This part carries a 7.2 kg servo motor on its machine and holds the shaft's main bearing. Datum: shaft axis; z = 0 at the mounting face, rearward positive; y up.

- Machine: pilot 95 h7, 5 mm high; four M8 bolts on a 130 mm circle at 45°; 110 mm square.
- Shaft seal: 37 mm outside, z −4 to 3.
- Steel bearing sleeve: 58 mm outside, pressed in from behind, z 4 to 27. A 33 mm assembly tube passes between seal and sleeve.
- Housing: end face at z 12, bore 102 mm, sealed by a 2 mm O-ring. Four M4 × 16 socket screws enter from the front at x ±50.5, y ±31.5, with heads below the face; threads 11 mm deep. One 4 mm pin at (27.5, 47.5), 6 mm deep.
- Leads lie outside radius 36 from z 23.
- Loads: 756 N across at z 14.5, 200 N along, 15 N m.
- IP65, 110 °C; 10,000 a year.

Pilot, seal seat and bearing seat must share one axis, and the back needs deep hollows. At 10,000 a year that suits an A380 die casting, turned on both sides with 0.5 mm of stock.

A 4 mm web joins the pilot to the bearing hub, and eight 3 mm ribs behind it carry the 756 N out to the spigot. The hub keeps 4 mm of wall round the sleeve. Between seal and sleeve a 35 mm opening passes the assembly tube.

The spigot runs 7 mm into the housing, with a groove that squeezes the O-ring by 20%. Notches 5 mm deep sink the 4 mm screw heads below the face and leave 7 mm under them, so 9 mm of each screw is in the housing. The pockets in the back stop 1.5 mm short of the notch floors, so a wall still carries each screw's boss. A 0.2 mm relief round the pilot keeps its corner clear of the machine's edge.

The part in FreeCAD (millimetres):

```python
"""Front flange."""

import math

import FreeCAD as App
import Part
from FreeCAD import Vector

STOCK = 0.5  # left on the castings' machined faces
OUTER_DRAFT, INNER_DRAFT = 1.5, 3
LEAD_IN = 0.5
SPIGOT_PLAY = 0.08
FRAME, FLANGE_T, CORNER_CUT, CORNER_R = 110, 12, 5, 3
PILOT_D, PILOT_H = 95, 5
UNDERCUT_D, UNDERCUT_DEPTH = 104, 0.2
MOUNT_CIRCLE, MOUNT_HOLE = 130, 9
RECESS_D, RECESS_AT = 86, -2.5
SEAL_BOSS_D, SEAL_BOSS_AT = 44, -4.5
POCKET_W, POCKET_R, POCKET_ANGLE, POCKET_DEPTH = 7.5, 38, 53, 0.8
MARK_X, MARK_D, MARK_DEPTH = 37, 1.6, 0.4
PRY_X, PRY_W, PRY_L, PRY_DEPTH = 33, 2.5, 3, 1
TIE_X, TIE_Y = 50.5, 31.5  # the screws that hold the flange to the housing
NOTCH_W, NOTCH_DEPTH = 8.6, 5
WEB_T, RIB_T, RIB_R, FLANGE_RIBS = 4, 3, 0.8, 8
RIM_WALL, MOUNT_BOSS_D = 2.5, 15
FLANGE_FLOOR = NOTCH_DEPTH + 1.5  # the pockets in the back end short of the notches, so that a cast wall carries each screw's boss
POCKET_CORNER_R = 1.2
SPIGOT_L, SPIGOT_INSIDE = 7, 94
FRONT_HUB_D, FRONT_HUB_AT = 66, 27
GROOVE_DEPTH = 1.6
GROOVE_W = 2.7
GROOVE_FROM = 2.5
FRONT_SLEEVE_D = 58
FRONT_SLEEVE_AT = 4
SEAL_D, SEAL_W, SEAL_AT, SEAL_STOP_D = 37, 7, -4, 35
TIE_BOSS_D = 9
PIN_X = 27.5
PIN_Y = 47.5
PIN_D = 4
FLANGE_PIN_DEPTH = 7
PIN_BOSS_W = 7
STATOR_D = 102
CLEAR = {3: 3.4, 4: 4.5}
ORIGIN, Z_AXIS = Vector(0, 0, 0), Vector(0, 0, 1)


def lean(depth, angle):
    return depth * math.tan(math.radians(angle))


def polar(radius, angle):
    return radius * math.cos(math.radians(angle)), radius * math.sin(math.radians(angle))


def mirrored(x, y):
    return [(x, y), (-x, y), (-x, -y), (x, -y)]


def mirrored_angles(angle):
    return [angle, 180 - angle, 180 + angle, -angle]


TIES = mirrored(TIE_X, TIE_Y)
PINS = [(PIN_X, PIN_Y), (-PIN_X, PIN_Y)]
MOUNTS = mirrored(*polar(MOUNT_CIRCLE / 2, 45))


def outline(*corners):
    """A closed wire from corners (x, y, z) or (x, y, z, rounding)."""
    points = [Vector(*c[:3]) for c in corners]
    bends = []
    for i, (point, corner) in enumerate(zip(points, corners)):
        if len(corner) == 3:
            bends.append([point])
            continue
        radius = corner[3]
        back = (points[i - 1] - point).normalize()
        ahead = (points[(i + 1) % len(points)] - point).normalize()
        inward = (back + ahead).normalize()
        half = back.getAngle(ahead) / 2
        reach = radius / math.tan(half)
        bends.append([point + back * reach, point + inward * (radius / math.sin(half) - radius), point + ahead * reach])
    edges = []
    for i, bend in enumerate(bends):
        edges.append(Part.LineSegment(bends[i - 1][-1], bend[0]).toShape())
        if len(bend) == 3:
            edges.append(Part.Arc(*bend).toShape())
    return Part.Wire(edges)


def turned(*corners):
    """A solid turned about z, from corners (radius, z) or (radius, z, rounding)."""
    section = Part.Face(outline(*[(c[0], 0, *c[1:]) for c in corners]))
    return section.revolve(ORIGIN, Z_AXIS, 360)


def slot(x, y, z, spacing, width, angle=0):
    """The wire of a slot about (x, y, z), from the spacing of its ends' centres."""
    a, r = spacing / 2, width / 2
    wire = Part.Wire([
        Part.Arc(Vector(a, -r, 0), Vector(a + r, 0, 0), Vector(a, r, 0)).toShape(),
        Part.LineSegment(Vector(a, r, 0), Vector(-a, r, 0)).toShape(),
        Part.Arc(Vector(-a, r, 0), Vector(-a - r, 0, 0), Vector(-a, -r, 0)).toShape(),
        Part.LineSegment(Vector(-a, -r, 0), Vector(a, -r, 0)).toShape()])
    wire.rotate(ORIGIN, Z_AXIS, angle)
    wire.translate(Vector(x, y, z))
    return wire


def disc(x, y, radius):
    return Part.Face(Part.Wire(Part.makeCircle(radius, Vector(x, y, 0))))


def spigot_corners(bore, z, way):
    """The outside of a spigot with its O-ring groove, from its root at z to its chamfered end."""
    r, floor = (bore - SPIGOT_PLAY) / 2, bore / 2 - GROOVE_DEPTH
    near, far, end = z + way * GROOVE_FROM, z + way * (GROOVE_FROM + GROOVE_W), z + way * SPIGOT_L
    return [(r, z), (r, near), (floor, near), (floor, far), (r, far), (r, end - way * LEAD_IN), (r - LEAD_IN, end)]


def plate_outline(z, inset):
    """The flange's square with its cut and rounded corners."""
    a = FRAME / 2 - inset
    b = a - CORNER_CUT + inset * (2 - math.sqrt(2))
    corners = [(a, b), (b, a), (-b, a), (-a, b), (-a, -b), (-b, -a), (b, -a), (a, -b)]
    return outline(*[(x, y, z, CORNER_R - inset) for x, y in corners])


def recess_pocket_outline(z, inset):
    """A round-ended pocket along x, cut off short of the recess's wall."""
    r, outside = POCKET_W / 2 - inset, RECESS_D / 2 - 2 * STOCK - inset
    end = math.sqrt(outside ** 2 - r ** 2)
    return Part.Wire([
        Part.Arc(Vector(POCKET_R, r, z), Vector(POCKET_R - r, 0, z), Vector(POCKET_R, -r, z)).toShape(),
        Part.LineSegment(Vector(POCKET_R, -r, z), Vector(end, -r, z)).toShape(),
        Part.Arc(Vector(end, -r, z), Vector(outside, 0, z), Vector(end, r, z)).toShape(),
        Part.LineSegment(Vector(end, r, z), Vector(POCKET_R, r, z)).toShape()])


def rib_outline(z, inset):
    length, width = (SPIGOT_INSIDE - FRONT_HUB_D) / 2 + 2 - 2 * inset, RIB_T - 2 * inset
    middle = (FRONT_HUB_D + SPIGOT_INSIDE) / 4
    points = [Vector(middle + x, y, z) for x, y in mirrored(length / 2, width / 2)]
    return Part.makePolygon(points + points[:1])


def is_rib_root(edge):
    """Whether a rib meets the hub, the web or the spigot along this edge."""
    centre, pitch = edge.CenterOfMass, 360 / FLANGE_RIBS
    radius = math.hypot(centre.x, centre.y)
    angle = math.degrees(math.atan2(centre.y, centre.x)) % pitch - pitch / 2
    if not FRONT_HUB_D / 2 < radius < SPIGOT_INSIDE / 2 or not 1 < centre.z < FLANGE_T + 0.01:
        return False
    along_top = centre.z > FLANGE_T - 0.01 and edge.Length > 2 * RIB_T
    return abs(radius * math.sin(math.radians(angle))) < RIB_T and not along_top


def flange_pockets():
    """What is cored out of the flange's back, between its rim, its spigot and the bosses."""
    # where the centre of the corners' rounding can go
    r = POCKET_CORNER_R
    side = FRAME - 2 * RIM_WALL - 2 * r
    square = Part.makePlane(side, side, Vector(-side / 2, -side / 2, 0))
    bosses = [disc(0, 0, STATOR_D / 2 + 1.5 + r)]
    bosses += [disc(x, y, MOUNT_BOSS_D / 2 + r) for x, y in MOUNTS]
    bosses += [disc(x, y, TIE_BOSS_D / 2 + r) for x, y in TIES]
    pin_w, pin_l = PIN_BOSS_W + 2 * r, 2 * TIE_BOSS_D + 2 * r
    bosses.append(Part.makePlane(pin_w, pin_l, Vector(PIN_X - pin_w / 2, PIN_Y - pin_l / 2, 0)))
    back = FLANGE_T + STOCK
    pockets = []
    for face in square.cut(bosses).Faces:
        top = face.makeOffset2D(r).Wires[0]
        top.translate(Vector(0, 0, back))
        floor = face.makeOffset2D(r - lean(back - FLANGE_FLOOR, INNER_DRAFT)).Wires[0]
        floor.translate(Vector(0, 0, FLANGE_FLOOR))
        pockets.append(Part.makeLoft([top, floor], True, True))
    return pockets


def flange_casting():
    web_back, back, spigot_end = RECESS_AT + WEB_T, FLANGE_T + STOCK, FLANGE_T + SPIGOT_L + STOCK
    pilot_top, hub_floor = -PILOT_H - STOCK, FRONT_SLEEVE_AT + STOCK
    pilot_r, spigot_r, sleeve_r = PILOT_D / 2 + STOCK, STATOR_D / 2 + STOCK, FRONT_SLEEVE_D / 2 - STOCK
    plate = Part.makeLoft([plate_outline(-STOCK, 0), plate_outline(back, lean(back + STOCK, OUTER_DRAFT))], True, True)
    plate = plate.cut(Part.makeCylinder(pilot_r + 1, 3 * back, Vector(0, 0, -1.5 * back)))
    # pilot, recess, seal boss, web, bearing hub and spigot
    casting = plate.fuse(turned(
        (SEAL_D / 2 - STOCK, SEAL_BOSS_AT), (SEAL_BOSS_D / 2 - STOCK, SEAL_BOSS_AT), (SEAL_BOSS_D / 2, RECESS_AT),
        (RECESS_D / 2 - STOCK, RECESS_AT), (RECESS_D / 2, pilot_top), (pilot_r, pilot_top),
        (pilot_r + lean(PILOT_H, OUTER_DRAFT), -STOCK), (spigot_r + lean(SPIGOT_L, OUTER_DRAFT), -STOCK),
        (spigot_r + lean(SPIGOT_L, OUTER_DRAFT), back), (spigot_r, spigot_end), (SPIGOT_INSIDE / 2, spigot_end),
        (SPIGOT_INSIDE / 2 - lean(spigot_end - web_back, INNER_DRAFT), web_back, 1.5),
        (FRONT_HUB_D / 2 + lean(FRONT_HUB_AT - web_back, INNER_DRAFT), web_back, 1.5), (FRONT_HUB_D / 2, FRONT_HUB_AT),
        (sleeve_r, FRONT_HUB_AT), (sleeve_r - lean(FRONT_HUB_AT - hub_floor, 2), hub_floor, 1),
        (SEAL_STOP_D / 2 - STOCK, hub_floor))).removeSplitter()
    ribs = []
    for i in range(FLANGE_RIBS):
        rib = Part.makeLoft([rib_outline(FLANGE_T, 0), rib_outline(0, -lean(FLANGE_T, INNER_DRAFT))], True, True)
        rib.rotate(ORIGIN, Z_AXIS, (i + 0.5) * 360 / FLANGE_RIBS)
        ribs.append(rib)
    casting = casting.fuse(ribs).removeSplitter()
    casting = casting.makeFillet(RIB_R, [e for e in casting.Edges if is_rib_root(e)])
    cores = []
    for angle in mirrored_angles(POCKET_ANGLE):  # four shallow pockets in the recess
        pocket = Part.makeLoft([
            recess_pocket_outline(RECESS_AT, 0),
            recess_pocket_outline(RECESS_AT + POCKET_DEPTH, lean(POCKET_DEPTH, 20))], True, True)
        pocket.rotate(ORIGIN, Z_AXIS, angle)
        cores.append(pocket)
    for x in (MARK_X, -MARK_X):
        cores.append(Part.makeCone(MARK_D / 2, MARK_D / 2 - lean(MARK_DEPTH, 30), MARK_DEPTH, Vector(x, 0, RECESS_AT)))
    casting = casting.cut(cores)
    casting = casting.cut(flange_pockets())
    cores = []
    for x, y in mirrored(TIE_X + NOTCH_W / 2, TIE_Y):  # the screws' notches are cast undersize
        width = NOTCH_W - 2 * STOCK
        cores.append(Part.makeLoft([
            slot(x, y, -STOCK, NOTCH_W, width),
            slot(x, y, NOTCH_DEPTH - STOCK, NOTCH_W, width - 2 * lean(NOTCH_DEPTH, INNER_DRAFT))], True, True))
    for x, y in MOUNTS:  # cored mounting holes
        cores.append(Part.makeCone(
            MOUNT_HOLE / 2 - 2 * STOCK - 0.2, MOUNT_HOLE / 2 - STOCK, back + STOCK, Vector(x, y, -STOCK)))
    # cored for the pin's drill
    cores.append(Part.makeCone(
        PIN_D / 2 - STOCK - 0.2, PIN_D / 2 - STOCK, FLANGE_PIN_DEPTH + STOCK, Vector(*PINS[0], FLANGE_T - FLANGE_PIN_DEPTH)))
    return casting.cut(cores)


seal_r, sleeve_r, seal_floor = SEAL_D / 2, FRONT_SLEEVE_D / 2, SEAL_AT + SEAL_W
spigot_end = FLANGE_T + SPIGOT_L
flange = flange_casting()
# pilot, undercut and mounting face
flange = flange.cut(turned(
    (RECESS_D / 2 - 1, -PILOT_H), (PILOT_D / 2 - LEAD_IN, -PILOT_H), (PILOT_D / 2, LEAD_IN - PILOT_H), (PILOT_D / 2, UNDERCUT_DEPTH),
    (UNDERCUT_D / 2, 0), (FRAME, 0), (FRAME, -2 * PILOT_H), (RECESS_D / 2 - 1, -2 * PILOT_H)))
# back face and spigot
flange = flange.cut(turned(
    (FRAME, FLANGE_T), *spigot_corners(STATOR_D, FLANGE_T, 1), (SPIGOT_INSIDE / 2 - 1, spigot_end),
    (SPIGOT_INSIDE / 2 - 1, FRONT_HUB_AT), (FRAME, FRONT_HUB_AT)))
# seats of the seal and the bearing sleeve
flange = flange.cut(turned(
    (0, SEAL_BOSS_AT), (seal_r + LEAD_IN, SEAL_BOSS_AT), (seal_r, SEAL_BOSS_AT + LEAD_IN), (seal_r, seal_floor), (SEAL_STOP_D / 2, seal_floor),
    (SEAL_STOP_D / 2, FRONT_SLEEVE_AT), (sleeve_r, FRONT_SLEEVE_AT), (sleeve_r, FRONT_HUB_AT - LEAD_IN), (sleeve_r + LEAD_IN, FRONT_HUB_AT),
    (0, FRONT_HUB_AT)))
holes = [Part.makeCylinder(MOUNT_HOLE / 2, FLANGE_T, Vector(x, y, 0)) for x, y in MOUNTS]
holes += [Part.makeCylinder(CLEAR[4] / 2, FLANGE_T, Vector(x, y, 0)) for x, y in TIES]
flange = flange.cut(holes)
# open notches for the screw heads
flange = flange.cut([
    Part.Face(slot(x, y, 0, NOTCH_W, NOTCH_W)).extrude(Vector(0, 0, NOTCH_DEPTH))
    for x, y in mirrored(TIE_X + NOTCH_W / 2, TIE_Y)])
# pry slots at the top and bottom edges
flange = flange.cut([
    Part.Face(slot(x, y, 0, 2 * PRY_L - PRY_W, PRY_W, 90)).extrude(Vector(0, 0, PRY_DEPTH))
    for x, y in mirrored(PRY_X, FRAME / 2)])
# for the pin that clocks it
flange = flange.cut(Part.makeCylinder(PIN_D / 2, FLANGE_PIN_DEPTH, Vector(*PINS[0], FLANGE_T - FLANGE_PIN_DEPTH)))

result = flange.removeSplitter()
Part.show(result)
```
